The carriage of a sealed stage needs a lid over the moving steel band inside it. Datum: the carriage's middle, at the level of its deck.

The table is 90 long. Its payload bosses run the full length, from y 44 to 58 on each side, and rise 2 above the deck; the payload lies flat across them. Between them the deck is open from y -41 to 41, and the band arches up to 2 mm below it. At each end sits a cap 32 long and 113.2 wide, its top level with the deck, its upper edges at the two sides, along the travel, bevelled 0.8. Screws in the caps' sides, whose tops are 10.1 below the deck, must stay free for service. Four 3.8 holes to hold the lid by run down through the caps at x ±54, y ±50; they are 6 wide for the top 1.5, and have room for M3 nuts below.

The lid is wiped by hand with isopropanol and must never touch the band. 600 a year.

Height is short both ways: 2 mm up to the payload and 2 down to the band. A 1 mm sheet uses half of the upper space. Pressed with 20 N in the middle, and taken as a beam 90 wide over the 82 opening, it bends about 0.16 mm, so wiping can't bring it to the band.

The blank is 154 long, to cover table and both caps. Notches 90.6 long let the bosses through with 0.3 play, and the middle still rests on 2.7 of deck on each side. Beside the caps, four skirts fold down to close the joint. They are 114 apart inside and reach 7 below the deck, 3 short of the service screws.

It is laser-cut 304, bent to an inside radius of one thickness, which the caps' bevels clear. Four M3 weld studs, 16 long, hold it down and leave its top smooth. They are bought parts, not in the program, and are welded under the sheet at x ±54, y ±50 before it is passivated. Passivated stainless needs no coating that wiping could wear off.

The part in build123d (millimetres):

```python
"""Dust cover."""

from build123d import *

def mirrored(half):
    return half + [(-u, *rest) for u, *rest in reversed(half)]


TABLE_L = 90
TABLE_W = 116
BOSS_W = 14
TABLE_Y = TABLE_W / 2
CAP_L = 32
SHEET_T = 1
SKIRT_H = 8
NOTCH_PLAY = 0.3
HOOD_L = TABLE_L + 2 * CAP_L


def profile(corners):
    with BuildLine() as line:
        FilletPolyline([c[:2] for c in corners], radius=[c[2] for c in corners], close=True)
    return Face(Wire(line.edges()))


y, t = TABLE_Y, SHEET_T  # the skirts turn down over a bend radius
with BuildPart() as cover:
    with BuildSketch(Plane.YZ):
        add(profile(mirrored([(y - t, 0, t), (y - t, t - SKIRT_H, 0), (y, t - SKIRT_H, 0), (y, t, 2 * t)])))
    extrude(amount=HOOD_L / 2, both=True)
    with GridLocations(0, TABLE_W, 1, 2):
        Box(TABLE_L + 2 * NOTCH_PLAY, 2 * (BOSS_W + NOTCH_PLAY), 2 * SKIRT_H, mode=Mode.SUBTRACT)

result = cover.part
```
